A coil spring has to press a 3 mm ball onto its seat in a small relief valve, and this part passes the force on. Distances run from the seated ball's centre towards the spring. The ball lies down a 5 mm hole whose mouth is at 5.7 mm. Beyond it is an 11 mm bore, filled with oil that must get past. The spring is 9.6 mm outside and 6.4 mm inside; it must be 22.3 mm long at its setting, pressing with 103 N, and goes solid at about 16.8 mm. Its other end rests on a screw whose face is at 31.7 mm and can be set 1 mm either way. The spring must stay straight, and must never be squeezed solid. 3,000 a year are wanted.

Three diameters in one turned piece do the work. A 4 mm nose reaches down the 5 mm hole and leaves oil room round it. Its end has a 90° dimple, 3 mm wide, which centres the ball.

The spring needs its shoulder at 31.7 − 22.3 = 9.4 mm. The nose is 6.8 mm long and the head 2 mm thick, which puts the shoulder there and keeps the head 1.7 mm off the hole's mouth. At 10 mm across, the head backs the whole spring and still lets oil by in the 11 mm bore.

A 5.5 mm stem, 20.5 mm long, runs inside the spring and keeps it from bowing. It also meets the screw after 1.8 mm of lift, when the spring is still 20.5 mm long and far from solid.

At 103 N the stresses are small, so free-cutting steel will do. It is tumbled to take off the burrs and left uncoated, as it lives in oil.

CAD program (OpenSCAD, mm):

```openscad
// Follower. z runs towards the spring from the nose's end, 0.6 mm past the seated ball's centre.

$fn = 96;

edge = 0.5; // usual chamfer
dimple_d = 3;
// [diameter, length]
follower_nose = [4, 6.8];
follower_head = [10, 2];
follower_stem = [5.5, 20.5];
follower_shoulder = follower_nose[1] + follower_head[1];

length = follower_shoulder + follower_stem[1];

// half section, x is the radius and y the height
module half_section() {
    polygon([
        [0, dimple_d / 2],
        [dimple_d / 2, 0], // centres the ball
        [follower_nose[0] / 2, 0],
        [follower_nose[0] / 2, follower_nose[1]],
        [follower_head[0] / 2 - edge, follower_nose[1]],
        [follower_head[0] / 2, follower_nose[1] + edge],
        [follower_head[0] / 2, follower_shoulder],
        [follower_stem[0] / 2, follower_shoulder],
        [follower_stem[0] / 2, length - edge],
        [follower_stem[0] / 2 - edge, length],
        [0, length]
    ]);
}

rotate_extrude() half_section();
```
